We need the bottom plate of a welded robot body. The datum is its centre, x across and y along.

- Side walls: inner faces at x ±191, 3 mm thick, with 48.4 mm notches at y ±197.
- End walls: inner faces at y ±232, 3 mm thick, with notches 62.4 mm wide at x 0 and 48.4 mm at x ±161.
- Two upright rails, 3 mm thick, at x ±147. Their 30 mm feet pass through at y 0 and ±140. Notches under them at y ±220 let water out of the middle bay.
- Battery bracket: M4 at (±35, ±40).
- Driver: M3 at (22, 153), (98, 153), (22, 203), (98, 203), (60, 169.5).
- Fuse block: M3 at (-25, 54.4), (-25, 90.4). Battery socket: M3 at (-98, 56), (-98, 82).

Screws go in from above, with no loose nuts. The 1.4 kg battery pushes down with 41 N in a 3 g bump. Splash water in the bays outside the rails must run out. 100 a year.

The plate has to locate six others for welding, so it is laser-cut from 3 mm 5052-H32, which welds well and needs no paint. Ten tabs fill the walls' notches and end flush with their outer faces. The rail slots are 3.4 × 30.4 mm, 0.4 mm over the feet.

A 100 mm strip between the rails, loaded with 41 N in its middle, sees 41 × 294 / 4 = 3.0 N m, or 20 MPa. Thickness is therefore no strength problem.

Self-clinching nuts save holding a nut from below. Their holes, nine of 4.25 mm for M3 and four of 5.4 mm for M4, are drilled. The M3 holes are held to +0.08/0: the nut's shank can measure 4.22 mm, so a 4.2 mm hole would be up to 0.02 mm too tight. Four 4 mm holes at (±175, ±220) drain the corners of the outer bays.

The part in FreeCAD (millimetres):

```python
"""Floor."""

import FreeCAD as App
import Part
from FreeCAD import Vector

T = 3  # sheet
TUB_L, TUB_W = 470, 388
INNER_X, INNER_Y = TUB_W / 2 - T, TUB_L / 2 - T
TAB_PLAY = 0.4
STITCH_L = 48
END_TABS = [(-161, STITCH_L), (0, 62), (161, STITCH_L)]  # floor into the end walls: x, length
SIDE_TABS = [(-197, STITCH_L), (197, STITCH_L)]  # floor into the side walls: y, length
DRAIN_D, DRAIN_X, DRAIN_Y = 4, 175, 220  # weep holes in the tub's corners; notches under the rails drain the middle bay to them
RAIL_X = 147  # middle of the inner rails
RAIL_FEET = [(-140, 30), (0, 30), (140, 30)]  # rail through the floor: y, length
CLINCH = {3: (4.25, 6.3, 1.5), 4: (5.4, 7.9, 2)}  # self-clinching nuts by thread: hole in the sheet, body, height
BRACKET_SCREWS = [(x, y) for x in (-35, 35) for y in (-40, 40)]
DRIVER_AT = (60, 178)
BRIDGE_Y = -8.5  # the two bridge chips; a screw between them holds the board down on its thermal pad
BOARD_SCREWS = [(x, y) for x in (-38, 38) for y in (-25, 25)] + [(0, BRIDGE_Y)]
PLUG_AT = (-98, 69)
PLUG_EARS = 13
PLUG_POLES = 7.2
FUSE_WAYS = (-7, 7)
FUSE_AT = (-25, PLUG_AT[1] - PLUG_POLES / 2 - FUSE_WAYS[0])
FUSE_EARS = 18
FLOOR_M3 = ([(DRIVER_AT[0] + x, DRIVER_AT[1] + y) for x, y in BOARD_SCREWS]
            + [(FUSE_AT[0], FUSE_AT[1] + side * FUSE_EARS) for side in (-1, 1)]
            + [(PLUG_AT[0], PLUG_AT[1] + side * PLUG_EARS) for side in (-1, 1)])


def plate(x, y, length, width):
    """A piece of the sheet's thickness, centred on x, y."""
    return Part.makeBox(length, width, T, Vector(x - length / 2, y - width / 2, 0))


def hole(x, y, diameter):
    """A cutter right through the sheet."""
    return Part.makeCylinder(diameter / 2, T + 2, Vector(x, y, -1))


tabs = [plate(x, 0, length, TUB_L) for x, length in END_TABS]
tabs += [plate(0, y, TUB_W, length) for y, length in SIDE_TABS]
floor = plate(0, 0, 2 * INNER_X, 2 * INNER_Y).multiFuse(tabs).removeSplitter()

cutters = [plate(x, y, T + TAB_PLAY, length + TAB_PLAY) for y, length in RAIL_FEET for x in (-RAIL_X, RAIL_X)]
cutters += [hole(x, y, CLINCH[3][0]) for x, y in FLOOR_M3]
cutters += [hole(x, y, CLINCH[4][0]) for x, y in BRACKET_SCREWS]
cutters += [hole(x, y, DRAIN_D) for x in (-DRAIN_X, DRAIN_X) for y in (-DRAIN_Y, DRAIN_Y)]
floor = floor.cut(Part.makeCompound(cutters))

result = floor
Part.show(result)
```
